Sockets on a servo motor stand open until the cables are fitted. This piece closes one, stays with it when removed, and also seals the joint under the socket's flange.
- Datum: underside of the socket flange, on the socket's axis.
- Socket: barrel 34 mm across, top at 20.5; flange 38 square, 3.5 thick.
- Screws: M3 on a 31 mm square, heads 5.6 across, tops at 7.2.
- Seat below: flat, with four round stops at the screws, 5.2 across and 1.15 high, on which the flange rests.
- Opening in the seat, to be sealed round: a cross with arms 23 wide, 33.5 x 33 mm over all under one socket and 33 x 28 mm under the other.
- Pulled off and pushed on by hand, with oily gloves.
- Coolant, oil mist, -20 to 40 °C.
- Two per motor, 20,000 a year.

Cap, strap and flange gasket are moulded as one piece in NBR, which stands oil. The flange traps the gasket, so the cap cannot be lost and needs no fixing of its own.

The gasket is 1.5 mm thick and is pressed to the stops' 1.15 mm, a squeeze of 23%. Its holes of 5.4 mm fit round the stops. The cap's bore is 33.4 mm, stretched 0.6 mm over the barrel, with a 2 mm wall. At 37.4 mm outside it passes between the screw heads. A tab 5.5 mm long gives gloves a grip.

The strap is 8.5 mm wide and 1.5 mm thick, and bows out to one side so that it can fold back. The gasket's 34 mm opening is wider than the cap's bore, so one slide can core the cap through it. The mould parts along the strap.

CAD program (FreeCAD, mm):

```python
"""Dust cap. Cap, pull tab, strap and the socket's gasket in one moulding.

The origin is on the socket's axis, at the underside of the free gasket; the socket flange's underside lies at z = 1.325.
"""

import math

import FreeCAD as App
import Part
from FreeCAD import Vector

GASKET_T = 1.5
GASKET_GAP = 1.15
STOP_D = 5.2  # the sockets are screwed down on four stops, which set their gasket's squeeze
SOCKET_FLANGE = 38
SOCKET_HOLES = 31
THREAD_D = 34
SOCKET_H = 20.5
CAP_D, CAP_H, CAP_RIM_D, CAP_TOP_T, CAP_GRIP = 37.4, 15.5, 40.5, 1.6, 0.6
CAP_RING, CAP_RING_DEPTH = (28, 36), 0.4
STRAP_W, STRAP_REACH, TAB_L = 8.5, 28, 5.5


def corners(dx, dy):
    return [(dx, dy), (-dx, dy), (-dx, -dy), (dx, -dy)]


SOCKET_SCREW_POINTS = corners(SOCKET_HOLES / 2, SOCKET_HOLES / 2)
CAP_TOP = (GASKET_T + GASKET_GAP) / 2 + SOCKET_H + CAP_TOP_T
CAP_BORE, STOP_HOLE_D = THREAD_D - CAP_GRIP, STOP_D + 0.2

under, rim = CAP_TOP - CAP_TOP_T, CAP_RIM_D / 2

# Cap
disc = Part.makeCylinder(rim, CAP_TOP_T, Vector(0, 0, under))
disc = disc.makeFillet(0.4, [e for e in disc.Edges if e.CenterOfMass.z > CAP_TOP - 0.01])
skirt_base = Vector(0, 0, CAP_TOP - CAP_H)
skirt = Part.makeCylinder(CAP_D / 2, CAP_H - CAP_TOP_T, skirt_base)
skirt = skirt.makeFillet(0.6, [e for e in skirt.Edges if e.CenterOfMass.z < skirt_base.z + 0.01])
skirt = skirt.cut(Part.makeCylinder(CAP_BORE / 2, CAP_H - CAP_TOP_T, skirt_base))

# Pull tab
tab = Part.makeBox(STRAP_W, TAB_L + 4, CAP_TOP_T, Vector(-STRAP_W / 2, rim - 4, under))
tab = tab.makeFillet(3.5, [e for e in tab.Edges
                           if e.CenterOfMass.y > rim + TAB_L - 0.01 and abs(e.CenterOfMass.x) > 1])

# Strap, as (y, z) points; its middle line bends with a radius of 5
strap_top, strap_foot = CAP_TOP - GASKET_T / 2, GASKET_T / 2
lean = 5 / (strap_top - strap_foot)
half_y = GASKET_T / 2 * math.hypot(1, lean)  # half the slanting part's thickness, measured along y


def slant(z, side):
    """The point at height z on the slanting part's outer (-1) or inner (1) face."""
    return (-STRAP_REACH - 1 + lean * (strap_top - z) + side * half_y, z)


outer = [slant(CAP_TOP, -1), slant(0, -1)]
inner = [slant(GASKET_T, 1), slant(CAP_TOP - GASKET_T, 1)]
points = [(1 - rim, CAP_TOP), *outer, (1 - SOCKET_FLANGE / 2, 0),
          (1 - SOCKET_FLANGE / 2, GASKET_T), *inner, (1 - rim, CAP_TOP - GASKET_T)]
profile = Part.makePolygon([Vector(-STRAP_W / 2, y, z) for y, z in points + points[:1]])
strap = Part.Face(profile).extrude(Vector(STRAP_W, 0, 0))
# the inner bends come first, as the outer ones would cut through their sharp corners
for bends, radius in ((inner, 5 - GASKET_T / 2), (outer, 5 + GASKET_T / 2)):
    for y, z in bends:
        strap = strap.makeFillet(radius, [e for e in strap.Edges
                                          if e.CenterOfMass.distanceToPoint(Vector(0, y, z)) < 0.01])

# Gasket
side = SOCKET_FLANGE + 0.6
gasket = Part.makeBox(side, side, GASKET_T, Vector(-side / 2, -side / 2, 0))
gasket = gasket.makeFillet(3, [e for e in gasket.Edges if abs(e.CenterOfMass.z - GASKET_T / 2) < 0.01])
gasket = gasket.cut(Part.makeCylinder(THREAD_D / 2, GASKET_T, Vector(0, 0, 0)))
for x, y in SOCKET_SCREW_POINTS:
    gasket = gasket.cut(Part.makeCylinder(STOP_HOLE_D / 2, GASKET_T, Vector(x, y, 0)))

cap = disc.multiFuse([skirt, tab, strap, gasket]).removeSplitter()

# Ring in the cap's top
ring_base = Vector(0, 0, CAP_TOP - CAP_RING_DEPTH)
ring = Part.makeCylinder(CAP_RING[1] / 2, CAP_RING_DEPTH, ring_base)
ring = ring.cut(Part.makeCylinder(CAP_RING[0] / 2, CAP_RING_DEPTH, ring_base))

result = cap.cut(ring).removeSplitter()
Part.show(result)
```
